Close the service openings in a welding robot's upper arm. Behind them are the joint's screws and the cable ties.

The opening is a teardrop: a circle of radius 83 mm, our datum, and one of radius 36 mm centred 112 mm away along −y, joined by straight tangents. A milled flat rim runs round it, 16.7 mm wide. It has M5 threads at (±46, 79), (±88, −26) and (±32, −144), 14 mm deep, which is right through the rim into the arm.

The arm must meet IP54 with spatter and dust about, and the shop has liquid gasket. The cover rides on a link that swings at 185°/s, so keep it light. No load but a knock from a hand. There are two openings on each arm, so 120 a year.

Sealing decides this one. The gasket works only if the sheet stays flat between screws, which are up to 131 mm apart. I take 3 mm 5052-H32: stiff enough to spread the pressure, and a third of the weight of steel.

The outline follows the opening, 16 mm larger all round. That uses nearly the whole rim but stays 0.7 mm inside its edge, so the cover never overhangs. It comes to 198 x 263 mm.

Six 5.5 mm holes match the threads. At the upper pair 5.7 mm of sheet remain on the inside for the gasket and 4.8 mm on the outside. The threads open into the arm, so water could follow a screw in past the gasket. The screws therefore go in with thread locker, which fills the thread.

The piece is flat, so one laser cut gives outline and holes, and powder coating finishes it. A pressed rim would add stiffness, but it needs a tool that this number doesn't pay for.

The model, in CadQuery:

```python
"""Arm cover."""

from math import sqrt
import cadquery as cq

CLEAR = {3: 3.4, 4: 4.5, 5: 5.5, 6: 6.6, 8: 9, 10: 11, 12: 13.5, 16: 17.5, 20: 22}
ARM_WINDOW = [(0, 0, 83), (0, -112, 36)]
ARM_COVER_SCREWS = [(side * x, y) for x, y in ((46, 79), (88, -26), (32, -144)) for side in (1, -1)]
GROW = 16
THICKNESS = 3

(_, y1, r1), (_, y2, r2) = [(x, y, r + GROW) for x, y, r in ARM_WINDOW]

# direction from each centre to its tangent points with the straight flanks
lean = (r1 - r2) / (y1 - y2)
out = sqrt(1 - lean ** 2)

result = (
    cq.Workplane("XY")
    .moveTo(r1 * out, y1 - r1 * lean)
    .threePointArc((0, y1 + r1), (-r1 * out, y1 - r1 * lean))
    .lineTo(-r2 * out, y2 - r2 * lean)
    .threePointArc((0, y2 - r2), (r2 * out, y2 - r2 * lean))
    .close()
    .pushPoints(ARM_COVER_SCREWS)
    .circle(CLEAR[5] / 2)
    .extrude(THICKNESS)
)
```
